Needed 1,500 times a year, this is the door of a porthole-style wall mirror: it shows at least 170 mm of a 200 × 3 mm glass, which sits between a 2 mm sponge squeezed to 1.5 mm and a 1 mm card, held by four tabs with M3 × 5 screws. With heights from the wall and radii from the centre, it turns at 9 o'clock on a 4.95 mm pin at 138 mm radius and 17 mm height, between lugs 20 mm apart, and takes 60 N when open; at 1 and 5 o'clock 6 mm bolts at 138 mm radius, which swing outward, clamp it with 420 N through 12.5 mm nut feet onto lug pairs 13 mm apart and 23 mm high. The frame behind is 6.5 mm high outside 119 mm radius, with 3 mm high ears inside that and bumpers at 114 mm radius reaching 10.5 mm.

One casting can join the glazing frame, hinge arm and forks, so the ring is sand cast in brass CC754S, with a core under each arm, then machined and nickel plated.

The 190 mm opening leaves a 5 mm lip over the glass. The 202 mm recess is 5.5 mm deep, which squeezes the 6 mm stack by the 0.5 mm asked. Four bosses level with its edge take the tabs. Their blind holes leave 2 mm of metal under the show face.

Each fork lies on its lugs with a 2 mm tongue, thickened to 3.5 mm at the heel. The 8 mm slot is open outward, so the bolt can swing clear, and gives it 1 mm a side when the door sags. Clamping force passes into the lugs and, but for a light push on the bumpers, not through the rim, which stays 0.5 mm off the frame.

The knuckle is 19.7 mm wide, for 0.3 mm of end play, and reamed to 5 mm.

The part in FreeCAD (millimetres):

```python
"""Ring. Z is the height from the wall. It hangs with +X up, so angles run anticlockwise from 12 o'clock as seen from the front."""

from math import acos, atan2, cos, hypot, radians, sin, tan
import FreeCAD as App
import Part
from FreeCAD import Vector

HINGE_ANGLE = 90
CLAMP_ANGLES = (210, 330)
PIVOT_R, PIVOT_Z = 138, 17  # hinge pin and both pivot screws
DRAFT, ROOT_R = 2, 1.5
WALL, HOLLOW_DRAFT = 2.5, 3  # flange and ring are cast with hollow backs
FLANGE_D = 298.5
LUG_L = 14
HINGE_GAP = 20
SEAT_Z = 23  # the clamp lugs are milled flat here, and the forks lie on them
RING_D, OPENING_D, RING_Z, RING_FACE_Z = 243, 190, 7, 12.5
RING_EDGE_R, OPENING_EDGE_R = 2, 1
COLLAR_T = 2  # a collar round the glass
LIP_Z = RING_FACE_Z - WALL
ROOT_AT = RING_D / 2 + 0.5  # the arms' undersides leave the rim here
FORK_W, FORK_TIP_W, FORK_TIP_R, FORK_T = 25, 18, 5, 2
FORK_FOOT, FORK_KNEE, FORK_HEEL, FORK_END = 118, 123.5, 125.5, 145
FORK_Z, FORK_STOCK = SEAT_Z + FORK_T, 2  # the tongue is cast thicker and milled flat
HAUNCH_END, HAUNCH_T = 132.5, 3.5  # the tongue thickens toward its heel in a straight haunch
FORK_SLOT, FORK_SLOT_AT, SLOT_LEAD = 8, PIVOT_R, 2  # the slot, its end and its mouth take the bolt when the ring sags on its hinge
ARM_W, ARM_FOOT, ARM_UNDER_Z = 19, 117, 14  # the arm thickens toward its knuckle
KNUCKLE_D, KNUCKLE_W, KNUCKLE_BORE = 10, HINGE_GAP - 0.3, 5  # end play and bore
GLASS_T = 3
RECESS_D = 202
BEDDING_T = 2
SQUEEZE = 0.5
BACKING_T = 1
GLASS_Z = LIP_Z - BEDDING_T + SQUEEZE - GLASS_T
BOSS_Z = GLASS_Z - BACKING_T
BOSS_AT, BOSS_D, BOSS_ANGLES = 106, 8, (45, 135, 225, 315)
TAB_SCREW_D = 3
TAB_THREAD_L = 5
TAB_DRILL_D = 2.5
TAB_DRILL_L = 6


def lean(height, angle=DRAFT):
    return height * tan(radians(angle))


def turned(part, angle):
    """The part turned about the ring's axis."""
    return part.rotated(Vector(0, 0, 0), Vector(0, 0, 1), angle)


def polygon_face(points):
    """A flat face with straight sides."""
    return Part.Face(Part.makePolygon([*points, points[0]]))


def rounded_wire(corners):
    """A closed wire through (point, radius) corners; a radius of 0 leaves the corner sharp."""
    bends = []
    for i, (corner, radius) in enumerate(corners):
        if not radius:
            bends.append([corner])
            continue
        back = (corners[i - 1][0] - corner).normalize()
        ahead = (corners[(i + 1) % len(corners)][0] - corner).normalize()
        half = back.getAngle(ahead) / 2
        trim = radius / tan(half)
        middle = corner + (back + ahead).normalize() * (radius / sin(half) - radius)
        bends.append([corner + back * trim, middle, corner + ahead * trim])
    edges = []
    for i, bend in enumerate(bends):
        if len(bend) == 3:
            edges.append(Part.Arc(*bend).toShape())
        edges.append(Part.LineSegment(bend[-1], bends[(i + 1) % len(bends)][0]).toShape())
    return Part.Wire(edges)


def boss_points():
    """A point at each boss, on the bosses' ends."""
    return [Vector(BOSS_AT * cos(radians(angle)), BOSS_AT * sin(radians(angle)), BOSS_Z) for angle in BOSS_ANGLES]


def fork_outline():
    """A drafted prism with the fork's outline as seen from the front."""
    grow = lean(SEAT_Z - LIP_Z)
    slant = atan2((FORK_W - FORK_TIP_W) / 2, FORK_END + grow - FORK_HEEL - 2)
    wires = []
    for height in (0, FORK_Z):
        inset = lean(height)
        side = FORK_W / 2 + grow - inset
        half = [
            (FORK_FOOT - 5 + inset, side, 0),
            (FORK_HEEL + 2 - inset * tan(slant / 2), side, 0),
            (FORK_END + grow - inset, FORK_TIP_W / 2 + grow - inset * tan(radians(45) - slant / 2), FORK_TIP_R - inset),
        ]
        points = [(x, -y, r) for x, y, r in half] + half[::-1]
        wires.append(rounded_wire([(Vector(x, y, LIP_Z + height), r) for x, y, r in points]))
    return Part.makeLoft(wires, True, True)


def fork():
    """The leg and tongue that a loop nut bears on, before its top and slot are milled."""
    root, top, end = FORK_FOOT - 2, FORK_Z + FORK_STOCK, FORK_END + 1
    points = [(root, LIP_Z, 0), (ROOT_AT, LIP_Z, 0), (FORK_HEEL, FORK_Z - HAUNCH_T, ROOT_R), (HAUNCH_END, SEAT_Z, 0), (end, SEAT_Z, 0), (end, top, 0),
              (FORK_KNEE, top, ROOT_R), (FORK_FOOT, RING_FACE_Z, ROOT_R), (root, RING_FACE_Z, 0)]
    side = Part.Face(rounded_wire([(Vector(x, -FORK_W, z), r) for x, z, r in points]))
    return side.extrude(Vector(0, 2 * FORK_W, 0)).common(fork_outline())


def hinge_arm():
    """The sloping arm and its knuckle."""
    # the arm's top runs from its foot to a tangent point on the knuckle
    run, rise = ARM_FOOT - PIVOT_R, RING_FACE_Z - PIVOT_Z
    crown = atan2(rise, run) - acos(KNUCKLE_D / 2 / hypot(run, rise))
    touch = (PIVOT_R + KNUCKLE_D / 2 * cos(crown), PIVOT_Z + KNUCKLE_D / 2 * sin(crown))
    top = ARM_W / 2 - lean(PIVOT_Z)
    section = [(-ARM_W / 2, LIP_Z), (ARM_W / 2, LIP_Z), (top, LIP_Z + PIVOT_Z), (-top, LIP_Z + PIVOT_Z)]
    drafted = polygon_face([Vector(0, y, z) for y, z in section]).extrude(Vector(FLANGE_D, 0, 0))
    knuckle = Part.makeCylinder(KNUCKLE_D / 2, KNUCKLE_W, Vector(PIVOT_R, -KNUCKLE_W / 2, PIVOT_Z), Vector(0, 1, 0))
    side = [(ARM_FOOT, RING_FACE_Z), (ARM_FOOT, LIP_Z), (ROOT_AT, LIP_Z), (PIVOT_R - KNUCKLE_D / 2 + 1.5, ARM_UNDER_Z), (PIVOT_R, PIVOT_Z), touch]
    arm = polygon_face([Vector(x, -ARM_W, z) for x, z in side]).extrude(Vector(0, 2 * ARM_W, 0))
    return arm.common(drafted).fuse(knuckle)


def ring_body():
    """The ring before its arms are milled and its holes drilled."""
    collar, rim = RECESS_D / 2 + COLLAR_T, RING_D / 2 - lean(WALL)
    collar_root, rim_root = collar + lean(LIP_Z - BOSS_Z, HOLLOW_DRAFT), rim - WALL - lean(LIP_Z - RING_Z, HOLLOW_DRAFT)
    points = [(OPENING_D / 2, RING_FACE_Z, OPENING_EDGE_R), (OPENING_D / 2, LIP_Z, 0), (RECESS_D / 2, LIP_Z, 0), (RECESS_D / 2, BOSS_Z, 0),
              (collar, BOSS_Z, 0), (collar_root, LIP_Z, ROOT_R), (rim_root, LIP_Z, ROOT_R), (rim - WALL, RING_Z, 0), (rim, RING_Z, 0),
              (RING_D / 2, LIP_Z, 0), (rim, RING_FACE_Z, RING_EDGE_R)]
    section = Part.Face(rounded_wire([(Vector(x, 0, z), r) for x, z, r in points]))
    body = section.revolve(Vector(0, 0, 0), Vector(0, 0, 1), 360)
    boss_l = LIP_Z - BOSS_Z
    for point in boss_points():
        body = body.fuse(Part.makeCone(BOSS_D / 2, BOSS_D / 2 + lean(boss_l, HOLLOW_DRAFT), boss_l, point))
    body = body.fuse(turned(hinge_arm(), HINGE_ANGLE))
    for angle in CLAMP_ANGLES:
        body = body.fuse(turned(fork(), angle))
    return body.removeSplitter()


# the forks' tops are milled flat
ring = ring_body().cut(Part.makeCylinder(FLANGE_D, 2 * FORK_STOCK, Vector(0, 0, FORK_Z)))

mouth = FORK_SLOT / 2 + SLOT_LEAD
slot = Part.makeBox(LUG_L, FORK_SLOT, FORK_T, Vector(FORK_SLOT_AT, -FORK_SLOT / 2, SEAT_Z)).multiFuse([
    Part.makeCylinder(FORK_SLOT / 2, FORK_T, Vector(FORK_SLOT_AT, 0, SEAT_Z)),
    polygon_face([
        Vector(FORK_END + mouth, 0, SEAT_Z),
        Vector(FORK_END, mouth, SEAT_Z),
        Vector(FORK_END - mouth, 0, SEAT_Z),
        Vector(FORK_END, -mouth, SEAT_Z),
    ]).extrude(Vector(0, 0, FORK_T)),
])
for angle in CLAMP_ANGLES:
    ring = ring.cut(turned(slot, angle))

bore = Part.makeCylinder(KNUCKLE_BORE / 2, HINGE_GAP, Vector(PIVOT_R, -HINGE_GAP / 2, PIVOT_Z), Vector(0, 1, 0))
ring = ring.cut(turned(bore, HINGE_ANGLE))

for point in boss_points():
    ring = ring.cut(Part.makeCylinder(TAB_SCREW_D / 2, TAB_THREAD_L, point))  # M3
    ring = ring.cut(Part.makeCylinder(TAB_DRILL_D / 2, TAB_DRILL_L, point))

result = ring.removeSplitter()
Part.show(result)
```
